- One of two identical bars that face each other and form the slotted spool of a ratchet strap. The strap is threaded between them and wound on.
- Strap: 50 mm wide, 2 mm thick; the gap should be at least 4 mm for easy threading.
- The pair turns in round 26.6 mm holes in two 3 mm walls, whose inner faces are 26 mm either side of the middle.
- Outside each wall sit a 4 mm ratchet wheel, which the pair must drive, and a handle arm that ends 36.5 mm from the middle.
- A 4 mm wire across both bars, beyond each arm, keeps the stack together.
- Load: 25 kN in use and 50 kN without breaking, across the pair, spread over the strap's width; at worst one bar takes it all. Torque on the pair is 525 Nm.
- Wet, salty and gritty surroundings.
- 200,000 a year.

A D section does two jobs: its round back turns in the wall, and its flat drives the wheel through a matching opening. Two bars on a 26 mm circle, each with its flat 2.5 mm from the axis, leave a 5 mm slot.

With the walls' centres 55 mm apart, 25 kN gives 188 Nm of bending. One bar has a section modulus of about 239 mm³, so alone it sees 785 MPa. Boron steel 23MnB4 tempered to about 38 HRC stays below yield there; 50 kN needs a pull test.

The section is the same from end to end, so a cropped slug can be cold extruded to shape, with no milling. The edges of the flat are rounded to 3 mm, because the loaded strap folds over them. Each bar is 90 mm long. A 4.5 mm hole 39 mm from the middle takes the wire just outside each arm and leaves 3.75 mm of steel beyond it. Zinc plating follows hardening.

CAD program (CadQuery, mm):

```python
"""Spool half."""

import math

import cadquery as cq

SPOOL_D, SPOOL_L, SPOOL_GAP, SPOOL_EDGE_R = 26, 90, 5, 3
PIN_HOLE_D = 4.5
PIN_X = 39

flat_y = math.sqrt((SPOOL_D / 2) ** 2 - (SPOOL_GAP / 2) ** 2)

half = (
    cq.Workplane("YZ", origin=(-SPOOL_L / 2, 0, 0))
    .moveTo(-flat_y, SPOOL_GAP / 2)
    .lineTo(flat_y, SPOOL_GAP / 2)
    .threePointArc((0, SPOOL_D / 2), (-flat_y, SPOOL_GAP / 2))
    .close()
    .extrude(SPOOL_L)
    .edges("|X")
    .fillet(SPOOL_EDGE_R)
)

pin_holes = (
    cq.Workplane("XY")
    .rarray(2 * PIN_X, 1, 2, 1)
    .circle(PIN_HOLE_D / 2)
    .extrude(SPOOL_D)
)

result = half.cut(pin_holes)
```
